This is the right wall of a fermenter's control tower, 215 mm wide, and it carries the electrical chassis. Positions are depth from the front and height above the bench.

- It fits between the floor's top at 19.5 mm and the roof's underside at 526.5 mm. The front sheet's inner face is at depth 1.5 mm up to height 340, then leans back 5°.
- Floor and roof turn into the back wall, whose inner face is at depth 298.5 mm. All the tower's bends have a 1.5 mm inside radius.
- Rear cover: same inner face; M4 screws 12.5 mm in from the tower's side, at heights 120, 280 and 440.
- A 172 mm wide guard must slide out at the back, between this wall and its opposite.
- Chassis, 1.7 kg: M4 at (87, 182), (87, 322), (274, 182), (274, 322) and (150, 467), held clear of the wall.
- 200 a year.

The wall has to close the side, hold the chassis and give the rear cover something to screw to. One sheet of 1.5 mm 304 does all three, laser-cut and bent once.

The bend makes a 20 mm strip along the back edge. It lies against the back wall and takes the cover's three nuts in 5.4 mm holes, which leave 4.8 mm to the strip's free edge. With the same strip opposite, 215 − 40 = 175 mm stays open for the guard.

The sheet stands inside floor, front and roof and is welded to them, so its outline follows their inner faces. The strip stops 2 mm short at top and bottom, where floor and roof bend into the back. The upper front corner has a 2 mm radius to clear the roof's front bend.

Five 7.1 mm holes take press-in standoffs for the chassis. Standoffs and nuts are hardened, because 304 is too hard for plain ones.

The part in build123d (millimetres):

```python
"""Right side."""

from math import cos, radians, tan
from build123d import *

UP = (Align.CENTER, Align.CENTER, Align.MIN)
CUT = Mode.SUBTRACT
WIDTH, DEPTH, BOTTOM, CREASE, TOP, LEAN = 215, 300, 18, 340, 528, 5
SHEET = 1.5
BEND_R = 1.5
RETURN = 20
SIDE_LINE = [(0, DEPTH / 2), (0, DEPTH - SHEET), (RETURN, DEPTH - SHEET)]
CLINCH_HOLE, STANDOFF_HOLE = {3: 4.2, 4: 5.4, 6: 8.7}, {3: 4.2, 4: 7.1}
COVER_SCREWS = [(x, z) for x in (12.5, WIDTH - 12.5) for z in (120, 280, 440)]
CHASSIS_SCREWS = [(y, z) for y in (87, 274) for z in (182, 322)] + [(150, 467)]
FRONT = Plane((0, 0, 0), (1, 0, 0), (0, -1, 0))
REAR = FRONT.offset(-DEPTH)
LEFT = Plane((0, 0, 0), (0, 1, 0), (1, 0, 0))
RIGHT = LEFT.offset(WIDTH)


def rod(d, z0, z1, mode=Mode.ADD):
    with Locations((0, 0, z0)):
        Cylinder(d / 2, z1 - z0, align=UP, mode=mode)


def bore(d, z0, z1):
    rod(d, z0, z1, CUT)


def pierce(face, places, d):
    """Holes through the sheet at one face of the cabinet."""
    with Locations(*[face.location * Pos(*at) for at in places]):
        bore(d, -2.2 * SHEET, 2.2 * SHEET)


def folded(line, plane, length):
    """Sheet whose outside follows the line, with the metal on its right."""
    with BuildPart() as piece:
        with BuildSketch(plane):
            with BuildLine():
                FilletPolyline(*line, radius=BEND_R + SHEET)
                offset(amount=SHEET, side=Side.RIGHT)
            make_face()
        extrude(amount=length, dir=plane.z_dir)
    return piece.part


def side_panel():
    """A left side without its holes: it fits inside front and floor, and has a return for the cover."""
    low, high, ahead = BOTTOM + SHEET, TOP - SHEET, SHEET / cos(radians(LEAN))
    knee = CREASE - SHEET * tan(radians(LEAN / 2))
    with BuildPart() as panel:
        with BuildSketch(LEFT) as outline:
            Polygon((SHEET, low), (DEPTH - 6.5, low), (DEPTH - 6.5, high), (ahead + (high - CREASE) * tan(radians(LEAN)), high), (SHEET, knee), align=None)
            fillet(outline.vertices().group_by(Axis.Y)[-1].sort_by(Axis.X)[0], BEND_R + 0.5)
        extrude(amount=SHEET)
        add(folded(SIDE_LINE, Plane.XY.offset(low + 2), high - low - 4))
    return panel.part


with BuildPart() as panel:
    add(side_panel().mirror(LEFT.offset(WIDTH / 2)))
    pierce(REAR, COVER_SCREWS[3:], CLINCH_HOLE[4])
    pierce(RIGHT, CHASSIS_SCREWS, STANDOFF_HOLE[4])

result = panel.part
```
